Six screws of a robot's shoulder joint pull on an aluminium casting, and their heads would sink into it. Design the piece that goes between. There are three such groups per robot, so 3,600 a year.

Datum is the joint's axis, with x through the middle of the group. Five M10 lie on a 63 mm radius at 0°, ±17° and ±34°. One M12 lies at x = 36. The heads are 16 and 18 mm across, and full preload is 38 kN and 55 kN. The casting may see 100 MPa at most.

The seat is flat. A wall surrounds it at 80 mm radius, a boss of 13 mm radius stands on the axis, and ribs or bosses up to 24 mm wide stand 60° to either side. The screws leave room for 6 mm of thickness. Dust and splashes reach the joint.

One plate under all six heads uses the room better than six washers, which would overlap or stay small. The group pulls with 5 × 38 + 55 = 245 kN. At 100 MPa that needs 2,450 mm² of net area.

I draw the outline as arcs of 11 mm radius round the M10 holes and 13 mm round the M12, joined by tangents. After the 11 and 13.5 mm holes that leaves about 2,580 mm², so the casting sees 95 MPa. The plate reaches from 23 to 74 mm radius and clears boss and wall.

The heads now press on the plate instead: 55 kN on the M12's 111 mm² is 494 MPa. Mild steel would yield under that and lose preload, so I take wear plate of 450 HB. It is laser-cut, 5 mm thick, and needs no machining. Paint protects it, but stays off the seat and from under the heads, where it would creep.

CAD program (CadQuery, mm):

```python
"""Pressure plate. It spreads the load of one group of the shoulder's screws over the casting; the paint is kept off its seat and from under the heads."""

import math
import cadquery as cq

CLEAR = {3: 3.4, 4: 4.5, 5: 5.5, 6: 6.6, 8: 9, 10: 11, 12: 13.5, 14: 15.5, 16: 18}
J2_OUTER_PCD = 126
J2_INNER_PCD = 72
J2_BOLT_STEP = 17
PRESSURE_PLATE_T = 5


def polar(r, angle):
    return r * math.cos(math.radians(angle)), r * math.sin(math.radians(angle))


def arcs(circles):
    """Each circle's arc (start, middle, end) on the outline; angles are those of the outward normal."""
    normals = [
        math.degrees(math.atan2(b[1] - a[1], b[0] - a[0]) - math.acos((a[2] - b[2]) / math.dist(a[:2], b[:2])))
        for a, b in zip(circles, circles[1:] + circles[:1])
    ]
    result = []
    for (x, y, r), start, end in zip(circles, normals[-1:] + normals[:-1], normals):
        sweep = (end - start) % 360
        points = [polar(r, a) for a in (start, start + sweep / 2, start + sweep)]
        result.append([(x + dx, y + dy) for dx, dy in points])
    return result


def outline(circles):
    """The closed wire around those circles, along their arcs and tangents."""
    parts = arcs(circles)
    wire = cq.Workplane("XY").moveTo(*parts[-1][2])
    for start, middle, end in parts:
        wire = wire.lineTo(*start).threePointArc(middle, end)
    return wire.close()


GROUP_HOLES = [polar(J2_OUTER_PCD / 2, k * J2_BOLT_STEP) for k in range(-2, 3)]
PRESSURE_PLATE = [*((x, y, 11) for x, y in GROUP_HOLES), (J2_INNER_PCD / 2, 0, 13)]

result = (
    outline(PRESSURE_PLATE)
    .extrude(PRESSURE_PLATE_T)
    .faces(">Z")
    .workplane(origin=(0, 0, 0))
    .pushPoints(GROUP_HOLES)
    .hole(CLEAR[10])
    .faces(">Z")
    .workplane(origin=(0, 0, 0))
    .pushPoints([(J2_INNER_PCD / 2, 0)])
    .hole(CLEAR[12])
)
```
